- Carries a laser altimeter that looks straight down from under a drone's nose.
- Altimeter: 35 g, flat top, 56 mm long and 27 wide. It has two M3 threads, 6 mm deep and 24 mm apart, and its cable leaves upward at the centre through a bush for a 9 mm hole.
- Frame: a 2 mm plate above, with two 3.4 mm holes 48 mm apart on the same line.
- Between them stand two 15 mm spacers, 6 mm across. M3 × 20 screws come down through plate and spacers.
- The altimeter is screwed on first and then covers the underside.
- Open to rain and grit.
- 25 a year.

The frame screws arrive 48 mm apart, right above the altimeter's 56 mm body. There is no room for nuts underneath, so the plate itself has to be tapped.

Of each 20 mm screw, 2 mm is used by the frame and 15 by the spacer, which leaves 3. A 4 mm plate takes all of that as thread, six turns of M3, and the tip stops 1 mm short of the altimeter.

The plate is 58 by 30 mm, just over the altimeter's own outline. Two 3.4 mm holes, 24 mm apart, let the altimeter's screws in from above, where the spacers leave 15 mm of height. The 9 mm hole in the middle takes the cable bush.

With 35 g to carry, strength decides nothing. I use 5052 sheet, cut by laser; the small holes are drilled and tapped in a jig, and the plate is painted.

The part in FreeCAD (millimetres):

```python
"""Altimeter plate."""

import FreeCAD as App
import Part
from FreeCAD import Vector


def at_z(points, z):
    return [(x, y, z) for x, y in points]


UP = (0, 0, 1)
CLEAR = {2.5: 2.9, 3: 3.4, 4: 4.5, 5: 5.5, 6: 6.6}  # ISO 273 medium
ALTIMETER_PLATE = (58, 30, 4)
ALTIMETER_POSTS, ALTIMETER_BOLTS, ALTIMETER_LEAD_D = [(-24, 0), (24, 0)], [(-12, 0), (12, 0)], 9


def drill(piece, points, way, d, depth):
    return piece.cut([Part.makeCylinder(d / 2, depth, Vector(*p), Vector(*way)) for p in points])


def slab(size, radius):
    length, width, height = size
    piece = Part.makeBox(length, width, height, Vector(-length / 2, -width / 2, 0))
    corners = [e for e in piece.Edges if abs(e.CenterOfMass.z - height / 2) < 1e-6]
    return piece.makeFillet(radius, corners)


plate = slab(ALTIMETER_PLATE, 4)
plate = drill(plate, at_z(ALTIMETER_POSTS, 0), UP, 3, ALTIMETER_PLATE[2])
plate = drill(plate, at_z(ALTIMETER_BOLTS, 0), UP, CLEAR[3], ALTIMETER_PLATE[2])
plate = drill(plate, [(0, 0, 0)], UP, ALTIMETER_LEAD_D, ALTIMETER_PLATE[2])

result = plate
Part.show(result)
```
